At the back of a servo motor, this piece carries the rear bearing, the resolver and the cable connections. Distances run rearward from its joint with the housing, whose bore is 79 mm. A 6202 bearing (35 by 11 mm) sits from -1 to 10 mm and must slide on a spring that needs 2 mm behind it. The resolver, 37 by 16 mm, starts at 15 mm and is clamped by three M3 screws on a 44 mm circle. Four M5 tie screws on a 72 mm square enter 14 mm from the front, each pulling about 6 kN when warm; a cover with M4 screws on the same square closes the rear at 42 mm. On top, a plate 72 by 38 mm lies 51.8 mm above the axis, centred at 22 mm, and is held by four M3 screws on a rectangle of 63.5 by 27 mm. Its two connectors, power and signal, sit 15.5 mm to each side, with nuts 27.7 mm across beneath. Lead plugs need 12 mm passages. Power and signal must be kept apart by earthed metal; the earth lead's lug is held by an M4 screw beneath the power connector. A 3 mm dowel, 20 mm to the power side and 41.5 mm below the axis, stands 3 mm out of the housing and sets the piece's angle. The bearing brings 150 N. IP54; 400 a year.

Bearing seat and spigot must share one axis, so both are turned in one chucking from 6061-T6 bar. The outline, the raised pad and the wells are then milled. At 400 a year this avoids a casting pattern.

A 3 mm web from 12 to 15 mm backs the spring on one side and the resolver on the other. A groove in the bearing seat takes an O-ring that stops the sliding outer ring from creeping.

Each connector has its own well, 28.5 mm square, which clears the nut. The wells leave a 2.5 mm wall between them. Their deep parts end at 26.8 mm, 2.2 mm short of the resolver's room; the shallow parts pass over that room with at least 2 mm of floor. Both 12 mm passages open to the front, and only the signal one runs on to the resolver.

Four bosses 1.3 mm high carry the connector plate. They give a fixed gap for a gasket and an earth path.

The part in CadQuery (millimetres):

```python
"""Rear shield."""

import cadquery as cq
from math import cos, radians, sin, tan

LEAD_IN = 0.5
REGISTER_PLAY = 0.04  # comes off each spigot
PITCH = {3: 0.5, 4: 0.7, 5: 0.8, 8: 1.25}
TAP_DRILL = {3: 2.5, 4: 3.3, 5: 4.2, 8: 6.8}
DRILL_ANGLE = 140
GLAND_DEPTH = 1.2
GLAND_WIDTH = 2
DOWEL_SOCKET_D, DOWEL_SOCKET_DEPTH = 3.4, 3.5  # the spigots centre, the dowels only clock
RECESS_DEPTH = 7.5
FLANGE_SCREW_LENGTH = 16
COUNTERBORE_DEPTH = 9
REGISTER_END = 21
FRONT_T = 5
TIE_PITCH, TIE_SCREW, TIE_LENGTH = 72, 5, 140
SHIELD_SPIGOT, GLAND_AT = 7, 2.5
SHIELD_ROOM_D, SHIELD_ROOM_FLOOR = 71, 2
KEEPER_T = 2.66
KEEPER_SCREW_LENGTH = 10
KEEPER_DRAW = 0.15  # belongs to the motor's front bearing, not to this piece
HOUSING_L = 121
HOUSING_W = 93
REAR_SEAT_D = 79
HOUSING_DOWEL = (20, -41.5)
REAR_L, REAR_CORNER = 42, 9.5
PAD_W, PAD_TOP, PAD_BLEND = 72, 50.5, 6.5
PAD_BOSS_D = 6  # four bare bosses carry and earth the connector plate, and set the gasket's squeeze
REAR_BEARING = (15, 35, 11, 21.4)  # 6202-2Z/C3
REAR_BEARING_Z = -1
WAVE_GAP = 2
CREEP_DEPTH = 1.25
WEB_T, WEB_HOLE_D = 3, 26
RESOLVER_D = 37
RESOLVER_L = 16
RESOLVER_PROUD, RESOLVER_ROOM_D = 2, 70
CLAMP_CIRCLE = 44
CLAMP_T = 2
CLAMP_SCREW, CLAMP_SCREW_LENGTH = 3, 10
WELL_W, WELL_R, WELL_LEDGE, WELL_FLOOR = 28.5, 9.5, 37, 25  # a shut well under each connector takes its plugs and spare lead
PASSAGE_D, PASSAGE_X, PASSAGE_END = 12, 12, 24  # lets a plug through
EARTH_X, EARTH_SCREW, EARTH_SCREW_LENGTH = 24.5, 4, 8  # on the bare floor of the power well
LUG_T = 0.8
SPRING_WASHER = (9, 4.3, 0.5)  # DIN 137 for M4: outside, bore, thickness
COVER_T = 8
COVER_SCREW = 4
COVER_SCREW_LENGTH = 10
COVER_SINK = 4.4
WEB_Z = REAR_BEARING_Z + REAR_BEARING[2] + WAVE_GAP
RESOLVER_Z = WEB_Z + WEB_T
ROOM_Z = RESOLVER_Z + RESOLVER_L - RESOLVER_PROUD
PLATE_T = 3.04
PLATE_Z = 22
PLATE_SCREW_PITCH, PLATE_SCREW, PLATE_SCREW_LENGTH = (63.5, 27), 3, 8
GASKET_T = 2
GASKET_SQUEEZE = 0.7
ELBOW_PITCH = 31
PLATE_Y = PAD_TOP + GASKET_T - GASKET_SQUEEZE


def C(size):
    """Marks a corner as chamfered."""
    return ("chamfer", size)


def R(size):
    """Marks a corner as rounded."""
    return ("radius", size)


def polar(radius, angle):
    return (radius * cos(radians(angle)), radius * sin(radians(angle)))


def circle_of(d, count, start):
    return [polar(d / 2, start + k * 360 / count) for k in range(count)]


def corners_of(across, along):
    return [(sx * across / 2, sy * along / 2) for sx, sy in ((1, 1), (-1, 1), (-1, -1), (1, -1))]


def mirrored(half):
    """An outline from its right half, which runs from bottom to top."""
    return half + [(-x, *rest) for x, *rest in reversed(half)]


def cut_square(width, corner):
    """Right half of a square with its corners cut at 45 degrees."""
    a, b = width / 2, width / 2 - corner
    return [(b, -a), (a, -b), (a, b), (b, a)]


def outline(corners, plane="XY"):
    """A sketch through corners (x, y), each with its chamfer or radius if it has one."""
    points = [c[:2] for c in corners]
    sketch = cq.Sketch().polygon(points + points[:1])
    for kind, size in sorted({c[2] for c in corners if len(c) > 2}):
        marked = [cq.Vector(*c[:2]) for c in corners if c[2:] == ((kind, size),)]
        sketch.reset().vertices().filter(lambda v: any((v.Center() - m).Length < 1e-4 for m in marked))
        if kind == "chamfer":
            sketch.chamfer(size)
        else:
            sketch.fillet(size)
    return cq.Workplane(plane).placeSketch(sketch.reset())


def section(corners):
    """Half section of a turned piece through corners (diameter, z)."""
    return outline([(d / 2, *rest) for d, *rest in corners], "XZ")


def groove(d, bottom, z, width):
    """Section of a groove in a shaft or bore of diameter d, from z rearward."""
    mouth = d + 1 if bottom < d else d - 1
    return section([(bottom, z), (mouth, z), (mouth, z + width), (bottom, z + width)])


def point_of(d):
    return d / 2 / tan(radians(DRILL_ANGLE / 2))


def tap_depths(size, engaged):
    """Depth of thread and of drill for a screw that goes in so far."""
    thread = engaged + 2 * PITCH[size]
    return thread, thread + 3 * PITCH[size]


def tapped_holes(size, engaged, places):
    """Blind tapped holes, each from z = 0 of its place down."""
    thread, drilled = tap_depths(size, engaged)
    core = TAP_DRILL[size]
    hole = section([(0, 0), (size + 0.4, 0), (size, -0.2), (size, -thread), (core, -thread), (core, -drilled), (0, -drilled - point_of(core))]).revolve(360, (0, 0, 0), (0, 1, 0))
    return cq.Compound.makeCompound([hole.val().moved(place) for place in places])


def facing_front(points, z):
    return [cq.Location((x, y, z), (1, 0, 0), 180) for x, y in points]


def facing_rear(points, z):
    return [cq.Location((x, y, z)) for x, y in points]


def facing_up(points, y):
    return [cq.Location((x, y, z), (1, 0, 0), -90) for x, z in points]


CLAMP_SCREWS = circle_of(CLAMP_CIRCLE, 3, 30)
TIE_SCREWS = corners_of(TIE_PITCH, TIE_PITCH)
PLATE_HOLES = corners_of(*PLATE_SCREW_PITCH)
PAD_SCREWS = [(x, PLATE_Z + z) for x, z in PLATE_HOLES]
ELBOW_X = (ELBOW_PITCH / 2, -ELBOW_PITCH / 2)  # power, signal
PASSAGES = [(PASSAGE_X, WELL_FLOOR), (-PASSAGE_X, WELL_FLOOR)]
FLANGE_SCREW_AT = RECESS_DEPTH + COUNTERBORE_DEPTH
ENGAGED = {  # how far each screw goes into its thread
    "flange": FLANGE_SCREW_AT + FLANGE_SCREW_LENGTH - REGISTER_END,
    "keeper": KEEPER_SCREW_LENGTH - KEEPER_T - KEEPER_DRAW,
    "tie": TIE_LENGTH - FRONT_T - HOUSING_L,
    "earth": EARTH_SCREW_LENGTH - LUG_T - SPRING_WASHER[2],
    "clamp": CLAMP_SCREW_LENGTH - CLAMP_T - RESOLVER_PROUD,
    "plate": PLATE_SCREW_LENGTH - PLATE_T,
    "cover": COVER_SCREW_LENGTH - (COVER_T - COVER_SINK),
}
REAR_TURNED_D = 126
PAD_FOOT = HOUSING_W - REAR_CORNER - PAD_W / 2
REAR_OUTLINE = mirrored(cut_square(HOUSING_W, REAR_CORNER)[:3] + [(PAD_W / 2, PAD_FOOT, R(PAD_BLEND)), (PAD_W / 2, PAD_TOP)])
REAR_SPIGOT = [(REAR_SEAT_D - REGISTER_PLAY, -SHIELD_SPIGOT, C(LEAD_IN)), (REAR_SEAT_D - REGISTER_PLAY, 0, R(0.4)), (REAR_TURNED_D, 0)]
REAR_BEARING_BORE = [(SHIELD_ROOM_D, -SHIELD_SPIGOT, C(LEAD_IN)), (SHIELD_ROOM_D, -SHIELD_ROOM_FLOOR, R(0.4)), (REAR_BEARING[1], -SHIELD_ROOM_FLOOR, C(0.8)),
                     (REAR_BEARING[1], WEB_Z, R(0.4)), (WEB_HOLE_D, WEB_Z, C(0.3))]
RESOLVER_ROOM = [(RESOLVER_ROOM_D + 1, REAR_L), (RESOLVER_ROOM_D, REAR_L - 1.2), (RESOLVER_ROOM_D, ROOM_Z, R(0.4)), (RESOLVER_D, ROOM_Z, C(0.3)),
                 (RESOLVER_D, RESOLVER_Z, R(0.4)), (WEB_HOLE_D, RESOLVER_Z, C(0.3))]
REAR_GLAND = (REAR_SEAT_D, REAR_SEAT_D - 2 * GLAND_DEPTH, -GLAND_AT - GLAND_WIDTH, GLAND_WIDTH)
CREEP_GLAND = (REAR_BEARING[1], REAR_BEARING[1] + 2 * CREEP_DEPTH, REAR_BEARING_Z + (REAR_BEARING[2] - GLAND_WIDTH) / 2, GLAND_WIDTH)
WELL_FRONT = PLATE_Z - WELL_W / 2
SUMP_Z = WELL_FRONT + WELL_R  # middle of the wells' deep part, which stops short of the resolver's room
PASSAGE_DEPTHS = (SHIELD_ROOM_FLOOR + PASSAGE_END, SHIELD_ROOM_FLOOR + ROOM_Z + 1)  # only the signal passage goes on to the resolver
EARTH_AT = (EARTH_X, SUMP_Z)

shield = section(REAR_SPIGOT + [(REAR_TURNED_D, REAR_L)] + RESOLVER_ROOM + REAR_BEARING_BORE[::-1]).revolve(360, (0, 0, 0), (0, 1, 0))
for gland in (REAR_GLAND, CREEP_GLAND):
    shield = shield.cut(groove(*gland).revolve(360, (0, 0, 0), (0, 1, 0)))
shield = shield.intersect(outline(REAR_OUTLINE).extrude(REAR_L, both=True))

# power well and signal well, with a wall between them
wells = (
    cq.Workplane("XZ", origin=(0, PAD_TOP, 0))
    .pushPoints([(x, PLATE_Z) for x in ELBOW_X])
    .rect(WELL_W, WELL_W)
    .extrude(PAD_TOP - WELL_LEDGE)
    .edges("|Y")
    .fillet(WELL_R)
)
sumps = (
    cq.Workplane("XZ", origin=(0, WELL_LEDGE, 0))
    .pushPoints([(x, SUMP_Z) for x in ELBOW_X])
    .slot2D(WELL_W, 2 * WELL_R)
    .extrude(WELL_LEDGE - WELL_FLOOR)
)
shield = shield.cut(wells).cut(sumps)

bosses = (
    cq.Workplane("XZ", origin=(0, PAD_TOP, 0))
    .pushPoints(PAD_SCREWS)
    .circle(PAD_BOSS_D / 2)
    .extrude(-(PLATE_Y - PAD_TOP))
)
shield = shield.union(bosses)

for (x, y), depth in zip(PASSAGES, PASSAGE_DEPTHS):
    shield = shield.cut(cq.Workplane("XY", origin=(x, y, -SHIELD_ROOM_FLOOR)).circle(PASSAGE_D / 2).extrude(depth))
shield = shield.cut(cq.Workplane("XY").moveTo(*HOUSING_DOWEL).circle(DOWEL_SOCKET_D / 2).extrude(DOWEL_SOCKET_DEPTH))

shield = (
    shield
    .cut(tapped_holes(TIE_SCREW, ENGAGED["tie"], facing_front(TIE_SCREWS, 0)))
    .cut(tapped_holes(EARTH_SCREW, ENGAGED["earth"], facing_up([EARTH_AT], WELL_FLOOR)))
    .cut(tapped_holes(CLAMP_SCREW, ENGAGED["clamp"], facing_rear(CLAMP_SCREWS, ROOM_Z)))
    .cut(tapped_holes(COVER_SCREW, ENGAGED["cover"], facing_rear(TIE_SCREWS, REAR_L)))
    .cut(tapped_holes(PLATE_SCREW, ENGAGED["plate"], facing_up(PAD_SCREWS, PLATE_Y)))
)

result = shield
```
